Bronze wear plates are screwed to welded guides on a rail wagon. The guides come out a few millimetres off, so a packing piece goes behind each wear plate to set the running play. The gap is anywhere from 0 to 6 mm, about 3 on average.

The wear plate's back is 41.3 x 270 mm; its lowest 15 mm is a tapered nose that carries nothing. From the back's middle, upward positive: M8 screws at -95, 0 and 95; 16 mm dowels at -55 and 60, pressed into the guide and reaching into the wear plate; a grease passage of 5 to 8 mm at 23. The dowels alone take side thrust. Pressure on the face is small, about 0.8 kN in all. The place is hosed down, and the piece is swapped by hand when the play is reset. Plan on 200 a year.

Since the thickness is only known at assembly, the piece must be cheap to keep in several gauges. A flat laser-cut blank does that: the same outline in each sheet thickness, with 3.04 mm as the mean. I use stainless 304, because a painted face would spoil the thickness and bare carbon steel would rust in the joint.

It is as wide as the wear plate and 240 mm long, 15 mm short at each end. That keeps it off the nose, and with equal ends the blank stays simple. On about 9,200 mm² the 0.8 kN is under 0.1 MPa.

The screw holes are 9 mm, and the grease hole is the same size, so it can't choke the passage. The dowel holes are 17.5 mm round 16 mm dowels, so the shim never carries side thrust and drops on without fitting. The corners have a 2 mm radius and the edges are tumbled, so no burr adds to the thickness.

The part in build123d (millimetres):

```python
"""Liner shim."""

from build123d import *

T_3 = 3.04
CLEAR = {4: 4.5, 8: 9, 10: 11, 12: 13.5, 16: 17.5, 20: 22}
LINER_W, LINER_H, LINER_Z, LINER_SCREW, LINER_PITCH = 41.275, 270, 277, 8, 95  # the liner is the wear plate, made of flat bar
LINER_NOSE = 15
LINER_DOWEL = (16, 28)
LINER_DOWELS = (-55, 60)
NIPPLE_Z = 300
LINER_SCREWS = [-LINER_PITCH, 0, LINER_PITCH]
GREASE_Y = NIPPLE_Z - LINER_Z

with BuildPart() as shim:
    with BuildSketch():
        RectangleRounded(LINER_W, LINER_H - 2 * LINER_NOSE, 2)
        with Locations([(0, y) for y in (*LINER_SCREWS, GREASE_Y)]):
            Circle(CLEAR[LINER_SCREW] / 2, mode=Mode.SUBTRACT)
        with Locations([(0, y) for y in LINER_DOWELS]):
            Circle(CLEAR[LINER_DOWEL[0]] / 2, mode=Mode.SUBTRACT)
    extrude(amount=T_3 / 2, both=True)

result = shim.part
```
